A two-stroke's silencer is a steel tube, 140 mm outside with a 1 mm wall and 300 mm long. It needs a closure at each end.

- The closure meets the tube's square-cut edge and is welded to it gas-tight all round.
- No pipe passes through it; the pipes enter the tube's side.
- Exhaust pulses reach about 50 kPa. The closure shouldn't drum or crack.
- The silencer hangs from the engine on a flying machine, so grams count.
- It gets hot, and is painted black after welding.

Both ends are alike: 500 a year.

A flat 1 mm disc across the tube would see about 0.75 × 0.05 × 69² = 179 MPa at its edge on every pulse, near the yield of mild sheet, and would ring. Thicker sheet costs mass, so the shape does the work: a dish 26 deep, with a flat of only some 67 mm in the middle, a shallow cone round it and a 12 mm corner radius.

The dish ends in about 8 mm of straight skirt, 140 across. It continues the tube's wall, so two 1 mm edges meet in the weld and neither burns away first.

DC01 draws and welds easily. At 500 a year, spinning needs only a turned former, where pressing would need a matched die. The generous radii let the sheet flow over the former without wrinkling.

The part in CadQuery (millimetres):

```python
"""Silencer end."""

import cadquery as cq

SILENCER_D = 140
SILENCER_T = 1


def silencer_end_profile(wall):
    d = SILENCER_D - 2 * wall
    inner = (d / 2 - 25, wall)
    outer = (d / 2, 10 + 0.7 * wall)
    return (
        cq.Sketch()
        .polygon([(0, wall), inner, outer, (d / 2, 26), (0, 26), (0, wall)])
        .vertices(cq.selectors.NearestToPointSelector((*inner, 0)))
        .fillet(60 - wall)
        .reset()
        .vertices(cq.selectors.NearestToPointSelector((*outer, 0)))
        .fillet(12 - wall)
        .reset()
    )


def turned(profile):
    """Revolves a closed profile about the z axis."""
    return cq.Workplane("XZ").placeSketch(profile).revolve(360, (0, 0), (0, 1))


end = turned(silencer_end_profile(0)).cut(turned(silencer_end_profile(SILENCER_T)))

result = end
```
